Pan and tilt of a camera head each need a gear driven by a steel worm: one start, right-handed, module 1, pitch diameter 16 mm, with its axis 33 mm from the gear's. The ratio is 50:1.

Output torque is 2.5 N m, 3.8 N m at peak, at up to 40 degrees/s in short moves. Grease stays in for life.

Measured from the worm's mid-plane, the gear is clamped on a 25 mm shaft between faces at −11 and +5 mm, with a 5 mm key. Nothing adjusts its height, which may be a few tenths out. An encoder ring, bore 36.08 mm, outside 50 mm and 4 mm wide, is bonded on at −10.5 to −6.5 mm and must run true with the shaft.

That makes 200 gears a year.

Sliding contact against a steel worm asks for bronze, so the wheel is phosphor bronze: turned, broached for the key, then hobbed at the worm's lead angle of 3.6 degrees. It has 50 teeth, a 10 mm face and an outside of 52 mm.

A throated wheel would wrap the worm and share the load better, but it must sit at exactly the worm's height, and here nothing sets that. I hob straight through. The price is a smaller contact patch. At peak the tooth force is 3.8 / 0.025 = 152 N, which I would prove in a wear test. The teeth are cut thin by a few hundredths for backlash.

A 36 mm hub carries the encoder ring and fills the length down to −11 mm. Bore, rim and hub are turned in one chucking, so teeth and ring seat run true with the shaft. The glue gap, 0.04 mm all round, would let the ring sit that far off, so it is centred by dial gauge while the glue sets.

The part in build123d (millimetres):

```python
"""Worm wheel. Hobbed straight through, without a throat"""

import math
from build123d import *

MODULE, WHEEL_TEETH, GEAR_FACE, GEAR_HUB, GEAR_BACKLASH = 1, 50, 10, (36, 11), 0.04
WORM_PITCH_D = 16
LEAD = math.pi * MODULE
SHAFT_D = 25
SHAFT_KEY = (5, 12, 3, 2.3)
LEAD_IN = 0.5
MAX = (Align.CENTER, Align.CENTER, Align.MAX)
CUT = Mode.SUBTRACT


def sin(degrees):
    return math.sin(math.radians(degrees))


def cos(degrees):
    return math.cos(math.radians(degrees))


def tan(degrees):
    return math.tan(math.radians(degrees))


def keyway(key, bore):
    """A broached keyway on the +x side of a bore."""
    Box(bore / 2 + key[3], key[0], 400, align=(Align.MIN, Align.CENTER, Align.CENTER), mode=CUT)


HELIX = math.degrees(math.atan(MODULE / WORM_PITCH_D))


def gear_outline():
    """Involute teeth with a tooth on +x."""
    pitch = MODULE * WHEEL_TEETH / 2
    base, radii = pitch * cos(20), (pitch - 1.25 * MODULE, pitch, pitch + MODULE)

    def involute(r):
        return math.degrees(math.tan(math.acos(base / r)) - math.acos(base / r))

    def flank(tooth, side):
        half = [math.degrees((LEAD - 2 * GEAR_BACKLASH) / 4 / pitch) + involute(pitch) - involute(r) for r in radii]
        return [(r * cos(tooth * 360 / WHEEL_TEETH + side * a), r * sin(tooth * 360 / WHEEL_TEETH + side * a)) for r, a in zip(radii, half)]

    edges = []
    for tooth in range(WHEEL_TEETH):
        rise, fall = flank(tooth, -1), flank(tooth, 1)
        edges += [Edge.make_three_point_arc(*rise), Edge.make_line(rise[2], fall[2]), Edge.make_three_point_arc(*fall[::-1]), Edge.make_line(fall[0], flank(tooth + 1, -1)[0])]
    return Wire(edges)


twist, outline = math.degrees(GEAR_FACE * tan(HELIX) / (MODULE * WHEEL_TEETH)), gear_outline()
with BuildPart() as wheel:
    add(Solid.make_loft([Pos(0, 0, way * GEAR_FACE / 2) * Rot(0, 0, way * twist) * outline for way in (-1, 1)], ruled=True))
    Cylinder(GEAR_HUB[0] / 2, GEAR_HUB[1], align=MAX)
    Hole(SHAFT_D / 2)
    rims = wheel.edges().filter_by(GeomType.CIRCLE).filter_by(lambda e: e.is_closed).group_by(Axis.Z)
    chamfer(rims[0] + rims[-1], LEAD_IN)
    keyway(SHAFT_KEY, SHAFT_D)

result = wheel.part
```
